Please design the vessel of a 2 ml snap-lid centrifuge tube: clear, marked every 0.5 ml, with a place to write. Depths run down from the rim, radii from the axis.

- Lid: its plug ends at 4.0 mm, and 2.0 ml must fit below. Its sealing bead, 9.42 mm across when free, sits at 3.7 mm. Its skirt, 12.2 mm inside, covers the top 0.9 mm, save for the barb's pocket and a gap 4.6 mm wide at the hinge.
- Barb: in a pocket 2.9 mm wide, tip at radius 6.7 mm and depth 1.66 mm, catching face rising outward at 20°.
- Hinge film, opposite, in one moulding with vessel and lid: 3.2 x 0.3 mm, starting at radius 8.9 mm, top at depth 1.4 mm.
- Holes: 11.0 mm (rotor) and 11.6 mm (rack), with 37.8 to 39.4 mm hanging below their top face.

Spinning presses 5.7 MPa on the lower barrel. Rotors without a floor under the tip put 640 N on the hole's edge. It is boiled shut at 2 bar and autoclaved at 121 °C with the lid open. Yearly need: 100 million.

Clear, autoclavable and needed by the hundred million: this is injection-moulded polypropylene, gated in a dimple at the tip.

The barrel is 10.8 mm under the collar, and 10.88 mm over the 2.0 ml ring, so it enters 11.0 mm. Its wall is 0.95 mm at the foot, where 5.7 × 4.32/0.95 = 26 MPa against a yield of 33. It thins to 0.75 mm at the top, because 0.95 mm throughout leaves only 1.98 ml below the plug.

The bore is 9.27 mm at the bead, a squeeze of 0.15 mm. A 9.16 mm ridge above it retains the bead under pressure.

A 12 mm collar passes inside the skirt and puts the seat 38.0 mm above the tip. Its toothed underside bears on about 9 mm² of an 11.0 mm hole's edge, good for 300 N. The 640 N case is therefore missed, and fast rotors must carry the tip.

The lug reaches radius 7.0 mm, 0.3 mm over the barb, with a matching 20° underside. Opposite, a ribbed arm thins to the hinge film.

CAD program (CadQuery, mm):

```python
"""Tube. Its origin is the point of the tip."""

from math import pi, radians, sqrt, tan
import cadquery as cq

RIM_Z, BARREL_D = 40.6, 10.8
BARREL_DRAFT, DRAFT = 0.25, 1  # on the polished barrel and on the sides of small features
WALL, TOP_WALL = 0.95, 0.75  # thickest at foot and tip, where the spun sample presses most
TIP_L, POINT_R = 8, 2.2
DIMPLE_D, DIMPLE_H = 1.2, 0.15  # keeps the gate's stub off the rotor's floor
COLLAR_D, COLLAR_H, RIM_R, CORNER_R = 12, 2.6, 0.2, 0.1
TEETH, TOOTH_H, NOTCH_SIDE = 10, 0.9, 85  # evenly spaced, but with no notch under the hinge
NOTCH_W = pi * COLLAR_D / TEETH / 2
SEAT_Z = RIM_Z - COLLAR_H
TAPER = tan(radians(BARREL_DRAFT))
BORE_TAPER = TAPER + (WALL - TOP_WALL) / (SEAT_Z - TIP_L)
FOOT_R = BARREL_D / 2 - TAPER * (SEAT_Z - TIP_L)
MOUTH_D, THROAT_D, LEAD_H = 10.5, 9.5, 0.8
RIDGE, RIDGE_DEPTH, RIDGE_LAND, RIDGE_BACK = 0.07, 2.6, 0.1, 0.1
MARKS = ((0.5, 60, 1), (1.0, 90, 1), (1.5, 60, 1), (2.0, 360, 1.5))  # the lowest is like the 1.5 ml bar
MARK_PROUD = 0.05
PATCH_Z, PATCH_SPAN, PATCH_PROUD = (12.5, 33), 160, 0.02
RAMP = 0.07  # both are engraved in the cavity, and slip out of it on their sloping edges
STRAP_W, FILM_T, LOOP_R, HINGE_X = 3.2, 0.3, 0.35, 8.9
BAR_LAND = 0.7
FILM_Z = RIM_Z - BAR_LAND - 2 * LOOP_R
ARM_RIB, ARM_NOSE, ROOT_L, ROOT_R = 0.8, 0.5, 0.25, 0.5  # the film blends into the arm
LID_D = 13.4
LUG_X, LUG_W, LUG_LAND = -7, 2.6, 0.1
CATCH_SLOPE = tan(radians(20))
LEAD_SLOPE = tan(radians(22))


def radius(z):
    """The barrel's outside radius at height z."""
    return FOOT_R + TAPER * (z - TIP_L)


def bore_radius(z):
    """The barrel's inside radius at height z."""
    return FOOT_R - WALL + BORE_TAPER * (z - TIP_L)


def prism(width, widest, *points, blends=()):
    """An outline in x and z, rounded at blends, whose two sides are drafted away from the height widest."""
    solid = cq.Workplane("XZ", origin=(0, width, 0)).polyline(points).close().extrude(2 * width)
    for x, z in blends:
        solid = solid.edges(cq.selectors.NearestToPointSelector((x, 0, z))).fillet(ROOT_R)
    reach = width / 2 / tan(radians(DRAFT))
    sides = (
        cq.Workplane("YZ", origin=(-LID_D, 0, 0))
        .polyline([(width / 2, widest), (0, widest + reach), (-width / 2, widest), (0, widest - reach)])
        .close()
        .extrude(2 * LID_D)
    )
    return solid.intersect(sides)


def bullet(inset, wall):
    """A solid of revolution: the tip, inset from the outside, then the points of wall up to the rim."""
    run, rise = FOOT_R - POINT_R, TIP_L - sqrt(POINT_R ** 2 - (DIMPLE_D / 2) ** 2)
    ogive = (run ** 2 + rise ** 2) / (2 * run) + POINT_R - inset
    foot = cq.Vector(FOOT_R - inset, TIP_L)
    centre = foot - cq.Vector(ogive, 0)
    point = cq.Vector(0, TIP_L - sqrt((ogive - POINT_R) ** 2 - centre.x ** 2))
    blend, end = point + (point - centre).normalized() * POINT_R, point - cq.Vector(0, POINT_R)
    return (
        cq.Workplane("XZ")
        .moveTo(end.x, end.y)
        .radiusArc(blend, -POINT_R)
        .radiusArc(foot, -ogive)
        .polyline([*wall, (0, RIM_Z)], includeCurrent=True)
        .close()
        .revolve(360, (0, 0, 0), (0, 1, 0))
    )


def bore():
    """The room inside the tube."""
    crest = RIM_Z - RIDGE_DEPTH
    top = crest - RIDGE_LAND - RIDGE_BACK
    ridge = bore_radius(top) - RIDGE
    return bullet(WALL, [(bore_radius(top), top), (ridge, crest - RIDGE_LAND), (ridge, crest),
                         (THROAT_D / 2, RIM_Z - LEAD_H), (MOUTH_D / 2, RIM_Z)])


def level(ml):
    """The height to which that volume fills the bore."""
    tip = cq.Workplane("XY").box(LID_D, LID_D, TIP_L, centered=(True, True, False))
    in_tip = bore().intersect(tip).val().Volume()
    foot = bore_radius(TIP_L)
    return TIP_L + ((foot ** 3 + 3 * BORE_TAPER * (1000 * ml - in_tip) / pi) ** (1 / 3) - foot) / BORE_TAPER


def relief(low, high, span, facing, proud):
    """A raised strip on the barrel, span degrees wide about the bearing facing."""
    corners = ((low - RAMP, -proud), (low + RAMP, proud), (high - RAMP, proud), (high + RAMP, -proud))
    return (
        cq.Workplane("XZ")
        .polyline([(radius(z) + out, z) for z, out in corners])
        .close()
        .revolve(span, (0, 0, 0), (0, 1, 0))
        .rotate((0, 0, 0), (0, 0, 1), facing - span / 2)
    )


root, lean = (BARREL_D - WALL) / 2, tan(radians(DRAFT))
top, under = RIM_Z - RIM_R, SEAT_Z + TOOTH_H
film_under, film_root = FILM_Z - FILM_T, HINGE_X - ROOT_L


def collar(z):  # widest on the parting line
    return COLLAR_D / 2 - abs(z - FILM_Z) * lean, z


edge = collar(SEAT_Z)[0]
tube = bullet(0, [(radius(RIM_Z), RIM_Z)])

# collar, notched between its teeth
ring = (
    cq.Workplane("XZ")
    .polyline([(root, SEAT_Z), collar(SEAT_Z), collar(FILM_Z), collar(RIM_Z), (root, RIM_Z)])
    .close()
    .revolve(360, (0, 0, 0), (0, 1, 0))
    .faces(">Z")
    .edges(cq.selectors.RadiusNthSelector(-1))
    .fillet(RIM_R)
)
notch_top = NOTCH_W / 2 - TOOTH_H / tan(radians(NOTCH_SIDE))
notch = (
    cq.Workplane("YZ")
    .polyline([(-NOTCH_W / 2, SEAT_Z), (NOTCH_W / 2, SEAT_Z), (notch_top, under), (-notch_top, under)])
    .close()
    .extrude(COLLAR_D)
)
for k in range(1, TEETH):
    ring = ring.cut(notch.rotate((0, 0, 0), (0, 0, 1), k * 360 / TEETH))
tube = tube.union(ring)
tube = (
    tube.edges("%CIRCLE")
    .filter(lambda e: SEAT_Z - 0.01 < e.Center().z < FILM_Z and e.radius() < edge - RIM_R)
    .fillet(CORNER_R)
)

# hinge arm
roots = (film_root, film_under), (film_root, FILM_Z)
tube = tube.union(
    prism(STRAP_W, FILM_Z, (root, SEAT_Z), (edge, SEAT_Z), (film_root - ARM_NOSE, film_under - ARM_NOSE / 2),
          roots[0], (HINGE_X, film_under), (HINGE_X, FILM_Z), roots[1],
          (film_root - ARM_NOSE, FILM_Z + ARM_NOSE), (edge - CORNER_R, top), (root, top), blends=roots))

# hollow under the arm, between two ribs
tube = tube.cut(
    prism(STRAP_W - 2 * ARM_RIB, SEAT_Z, (edge, SEAT_Z), (HINGE_X, SEAT_Z), (HINGE_X, film_under),
          (COLLAR_D / 2, film_under)))

# lug for the barb
tube = tube.union(
    prism(LUG_W, FILM_Z, (-root, top), (LUG_X + (top - FILM_Z - LUG_LAND) * LEAD_SLOPE, top),
          (LUG_X, FILM_Z + LUG_LAND), (LUG_X, FILM_Z),
          (LUG_X + (FILM_Z - under) / CATCH_SLOPE, under), (-root, under)))

# graduations at the front, writing patch at the back
for ml, span, height in MARKS:
    tube = tube.union(relief(level(ml) - height, level(ml), span, -90, MARK_PROUD))
tube = tube.union(relief(*PATCH_Z, PATCH_SPAN, 90, PATCH_PROUD))
tube = tube.cut(bore())

# gate dimple
dimple = cq.Solid.makeCone(DIMPLE_D / 2 + DIMPLE_H, DIMPLE_D / 2 - DIMPLE_H, 2 * DIMPLE_H,
                           pnt=cq.Vector(0, 0, -DIMPLE_H))
tube = tube.cut(cq.Workplane(obj=dimple))

result = tube
```
